Long-nose pliers are built from two copies of this part, one turned over, crossing at a pin. Sizes are from the pin's axis and mid-thickness, with the tool shut.

- Tips 80.5 mm ahead. They meet first and hold 5 mm flat leads.
- Pin: 3.5 mm hole, with a 90° head 5 mm across, flush in the outer face.
- The pair opens 7.5° and must stop there by itself.
- A coil spring, 3 mm outside, bears 16.1 mm behind the pin and 4.2 mm off the centre line. It pushes outward with 3.4 to 6.3 N, leaning 15° toward the pin.
- A soft cover, 1.4 mm thick, starts 30 mm behind the pin.
- The jaws pass a window 8 mm wide and 15 mm high while open.
- Open handles: 80 mm across at most, covers included.
- Rare overload: 200 N at 83.2 mm behind the pin, 207 N at the tip.
- Damp hands, indoors.
- 60,000 a year.

Two copies must nest, so the joint is a half-lap with an 11 mm boss. At 60,000 a year a forging die pays. The part is forged in 42CrMo4, milled at the joint, hardened to 49 HRC, ground and satin chromed.

The jaw is 6.35 mm wide and tapers to 0.9 mm. Ahead of the joint, its worst section, 1.9 mm high and 13.5 mm from the tip, sees 6 × 207 × 13.5 / (6.35 × 1.9²) = 730 MPa. The gripping face falls back 0.6 mm at the root, so the tips meet first.

The lap face is stepped by 1 mm. This thickens the roots of jaw and shank to 3.7 mm, and the steps form the opening stop. They bear only from 4 to 5.5 mm radius, where an error matters least at the tips.

The spring stands in a 3.2 mm blind pocket about 2 mm deep, in the shank's inner face. Behind it, a rounded core, mostly 5.2 × 5.4 mm, bows to the hand without cutting the cover.

The model, in FreeCAD:

```python
"""Lever. Head with its stepped lap and eased edges; neck, handle core, pivot hole and spring pocket."""

from math import acos, atan2, cos, degrees, radians, sin, tan
import FreeCAD as App
import Part
from FreeCAD import Vector

thick = 6.35
half_open = 3.75
reach, tip = 80.5, 0.9
jaw_back = Vector(-40, -4)  # the back of the jaw is slightly crowned
jaw_corner = Vector(-1.6, -6.2)
root_gap = 0.6  # the tips meet first; the gripping faces are smooth
edge_r = 0.3
corner_r = 1.75  # inside corners take the cutter's radius
boss_r, jaw_shoulder_r, shank_shoulder_r = 5.5, 6, 6.1
notch = Vector(1.6, 5.6)
root_r = 0.4  # at the foot of each shoulder
lap_step, step_gap, step_r = 0.5, 0.5, 0.75
stop_r, stop_relief = 4, 0.2  # the stop flanks bear on a land at the rim, and fall away from there toward the hole
shank_angle, shank_offset, shank_w = 6, 0.4, 5.6
shank_from, shank_to = 3.1, 24.8
draft = 5  # of the forging
neck_rows = [(26.2, 5.7, 3, 5.2, 0.4, 2.2), (28, 6, -1, 5.3, 0.8, 2.7), (30, 6.7, -6, 5.4, 1.6, 2.7)]  # x, y, slant, width, inner and outer radius
handle_angle, handle_straight, bow_r, bow_angle = 26.5, 29.5, 60, 51
core_rows = [(5, 5.7, 2, 2.4), *[(5.2, 5.4, 2.2, 2.4)] * 6, (5, 5.2, 2.1, 2.3), (4.3, 4.8, 1.8, 1.9), (3.4, 4.2, 1.4, 1.4)]
bore = 3.5
sink = 0.75
spring_x = 17.3
spring_bow_r = 6
spring_lean = 19
spring_fitted = 11
pocket_d, mouth_d, drill_point, in_point = 3.2, 3.8, 118, 0.15  # the end turn seats in the drill's point


def polar(r, angle):
    return Vector(r * cos(radians(angle)), r * sin(radians(angle)), 0)


def tangent_angle(point, r, side):
    """Where a line from the point touches the circle of radius r about the pivot."""
    return degrees(atan2(point.y, point.x) + side * acos(r / point.Length))


def mid_arc(start, end):
    """The middle of an arc about the pivot."""
    return (start + end).normalize() * start.Length


def on_shank(along, outward):
    return polar(along, shank_angle) + polar(shank_offset + outward, shank_angle + 90)


def across(point, heading=0):
    """An upright plane, square to a bar that runs at this heading."""
    return App.Placement(point, App.Rotation(polar(1, heading + 90), Vector(0, 0, 1), polar(1, heading)))


shank_corner = on_shank(shank_from, shank_w)
shank_end = across(on_shank(shank_to, shank_w / 2), shank_angle)
shank_root = on_shank((boss_r**2 - shank_offset**2) ** 0.5, 0)
jaw_root = Vector(-(boss_r**2 - root_gap**2) ** 0.5, -root_gap)
boss_foot = polar(boss_r, tangent_angle(jaw_corner, boss_r, 1))
boss_crown = polar(boss_r, tangent_angle(notch, boss_r, 1))
inside_corners = [jaw_root, shank_root, notch]
stop_angle = 270 - half_open
stop_heel = polar(stop_r, stop_angle)
step_corner = polar(-step_gap, stop_angle) - Vector(stop_relief, 0, 0)
bow_end = Vector(spring_x - spring_bow_r, 0, 0) + polar(spring_bow_r, spring_lean)
spring_seat = bow_end + polar(spring_fitted / 2 - spring_bow_r * radians(spring_lean), 90 + spring_lean)
pocket_angle = 90 + spring_lean - half_open
pocket_dir = polar(1, pocket_angle)
pocket_floor = polar(spring_seat.x, -half_open) + polar(spring_seat.y, 90 - half_open) - pocket_dir * in_point
shank_normal = polar(1, shank_angle + 90)
pocket_depth = (pocket_floor - shank_root).dot(shank_normal) / pocket_dir.dot(shank_normal)
pocket_mouth = pocket_floor - pocket_dir * pocket_depth


def outline(start, *steps):
    """A wire from the start through each step: a point for a line, (middle, end) for an arc."""
    edges = []
    for step in steps:
        if isinstance(step, tuple):
            middle, end = step
            edges.append(Part.Arc(start, middle, end).toShape())
        else:
            end = step
            edges.append(Part.LineSegment(start, end).toShape())
        start = end
    return Part.Wire(edges)


def rounded(solid, r, corners):
    """Rounds the upright edges at these corners; the solid is centred on z = 0."""
    return solid.makeFillet(r, [min(solid.Edges, key=lambda e: (e.CenterOfMass - p).Length) for p in corners])


def corner_arc(before, corner, after, r):
    """Start, middle and end of the arc that rounds a corner."""
    back = (before - corner).normalize()
    ahead = (after - corner).normalize()
    half = back.getAngle(ahead) / 2
    inward = (back + ahead).normalize()
    return corner + back * (r / tan(half)), corner + inward * (r / sin(half) - r), corner + ahead * (r / tan(half))


def section(plane, width, height, r_in, r_out, lean=draft):
    """A bar's section, drafted both ways from the parting plane, with rounded corners."""
    top = width / 2 - height / 2 * tan(radians(lean))
    outer = [Vector(top, -height / 2, 0), Vector(top, height / 2, 0)]
    inner = [Vector(-top, height / 2, 0), Vector(-top, -height / 2, 0)]
    outer_mid, inner_mid = Vector(width / 2, 0, 0), Vector(-width / 2, 0, 0)
    steps = []
    for before, corner, after, r in [
        (outer_mid, outer[1], inner[0], r_out),
        (outer[1], inner[0], inner_mid, r_in),
        (inner_mid, inner[1], outer[0], r_in),
        (inner[1], outer[0], outer_mid, r_out),
    ]:
        start, middle, end = corner_arc(before, corner, after, r)
        steps += [start, (middle, end)]
    bar = outline(outer_mid, *steps[:4], inner_mid, *steps[4:], outer_mid)
    bar.Placement = plane
    return bar


def loft(sections):
    return Part.makeLoft(sections, True, False, False, 8)


def round_end(wire, plane):
    """Closes a bar: half of its last section, turned about the upright."""
    beside = Part.makeBox(thick, 2 * thick, thick, Vector(-thick, -thick, -thick / 2))
    beside.Placement = plane
    half = Part.Face(wire).common(beside).Faces[0]
    return half.revolve(plane.Base, Vector(0, 0, 1), 180)


def head_outline():
    """Jaw, boss and shank, seen along the pivot."""
    return outline(
        jaw_root,
        Vector(-reach, 0, 0),
        Vector(-reach, -tip, 0),
        (jaw_back, jaw_corner),
        boss_foot,
        (mid_arc(boss_foot, shank_root), shank_root),
        on_shank(shank_to, 0),
        on_shank(shank_to, shank_w),
        shank_corner,
        notch,
        boss_crown,
        (mid_arc(boss_crown, jaw_root), jaw_root),
    )


def lap_outline():
    """Room for the other lever's boss. Each shoulder is an arc about the pivot that flares out to the lever's edge."""
    jaw_flare = polar(jaw_shoulder_r, tangent_angle(jaw_corner, jaw_shoulder_r, -1))
    shank_flare = polar(shank_shoulder_r, tangent_angle(shank_corner, shank_shoulder_r, -1))
    jaw_start, shank_start = polar(jaw_shoulder_r, 170), polar(shank_shoulder_r, -10)
    jaw_out, shank_out = jaw_corner * 2 - jaw_flare, shank_corner * 2 - shank_flare
    below, above = polar(2 * boss_r, -45), polar(2 * boss_r, 135)
    return outline(
        jaw_start,
        (mid_arc(jaw_start, jaw_flare), jaw_flare),
        jaw_out,
        below,
        shank_start,
        (mid_arc(shank_start, shank_flare), shank_flare),
        shank_out,
        above,
        jaw_start,
    )


def neck_sections():
    return [
        section(across(Vector(x, y, 0), slant), width, thick, r_in, r_out)
        for x, y, slant, width, r_in, r_out in neck_rows
    ]


def handle_plane(step):
    """Square to the handle's centre line, at this fraction of its length."""
    along = step * (handle_straight + bow_r * radians(bow_angle))
    start = Vector(*neck_rows[-1][:2])
    if along <= handle_straight:
        return across(start + polar(along, handle_angle), handle_angle)
    heading = handle_angle - degrees((along - handle_straight) / bow_r)
    bow_centre = start + polar(handle_straight, handle_angle) + polar(bow_r, handle_angle - 90)
    return across(bow_centre + polar(bow_r, heading + 90), heading)


def handle():
    """The bowed steel core."""
    planes = [handle_plane((k + 1) / len(core_rows)) for k in range(len(core_rows))]
    sections = [neck_sections()[-1], *(section(p, *row) for p, row in zip(planes, core_rows))]
    return loft(sections).fuse(round_end(sections[-1], planes[-1]))


def lap_room():
    """What the lap takes from the lever's lower half. A radius runs round the foot of both shoulders."""
    down = Vector(0, 0, -2 * thick)
    shoulders = Part.Face(head_outline()).extrude(down).cut(Part.Face(lap_outline()).extrude(down))
    room = Part.makeCylinder(2 * boss_r, thick, Vector(0, 0, -lap_step - thick)).cut(shoulders)
    return room.makeFillet(root_r, [e for e in room.Edges if e.CenterOfMass.z > -lap_step - 0.01])


def sunk_quarter():
    """Room for a raised quarter of the other lap. The square flank is the stop; the rounded one stays clear when the jaws are shut."""
    side = 1.5 * boss_r
    flank = polar(side, stop_angle)
    face = Part.Face(
        outline(
            step_corner,
            stop_heel,
            flank,
            Vector(side, -side, 0),
            Vector(side, step_corner.y, 0),
            step_corner,
        )
    )
    quarter = face.translated(Vector(0, 0, lap_step)).extrude(Vector(0, 0, -thick))
    top_edge = max(quarter.Edges, key=lambda e: e.CenterOfMass.y + e.CenterOfMass.z)
    return quarter.makeFillet(step_r, [top_edge])


def spring_pocket():
    """A drilled hole with a countersunk mouth, open toward the inside of the shank."""
    point = pocket_d / 2 / tan(radians(drill_point / 2))
    profile = Part.makePolygon(
        [
            Vector(0, -pocket_depth, 0),
            Vector(-mouth_d / 2, -pocket_depth, 0),
            Vector(-mouth_d / 2, 0, 0),
            Vector(-pocket_d / 2, (mouth_d - pocket_d) / 2, 0),
            Vector(-pocket_d / 2, pocket_depth, 0),
            Vector(0, pocket_depth + point, 0),
            Vector(0, -pocket_depth, 0),
        ]
    )
    pocket = Part.Face(profile).revolve(Vector(0, 0, 0), Vector(0, 1, 0), 360)
    pocket.Placement = App.Placement(pocket_mouth, App.Rotation(Vector(0, 0, 1), pocket_angle - 90))
    return pocket


head = Part.Face(head_outline()).extrude(Vector(0, 0, thick)).translated(Vector(0, 0, -thick / 2))
lever = rounded(head, corner_r, inside_corners)
lever = lever.cut(lap_room())
lever = lever.cut(sunk_quarter())
lever = lever.cut(sunk_quarter().rotated(Vector(0, 0, 0), Vector(0, 0, 1), 180))
lever = lever.removeSplitter()
lever = lever.makeFillet(
    edge_r,
    [
        e
        for e in lever.Edges
        if abs(e.CenterOfMass.z) > thick / 2 - 0.01 and e.CenterOfMass.x < shank_end.Base.x - 1
    ],
)
lever = lever.fuse(loft([section(shank_end, shank_w, thick, edge_r, edge_r, 0), *neck_sections()]))
lever = lever.fuse(handle())
lever = lever.cut(Part.makeCylinder(bore / 2, 2 * thick, Vector(0, 0, -thick)))
lever = lever.cut(Part.makeCone(bore / 2, bore / 2 + sink, sink, Vector(0, 0, thick / 2 - sink)))
lever = lever.cut(spring_pocket())

result = lever
Part.show(result)
```
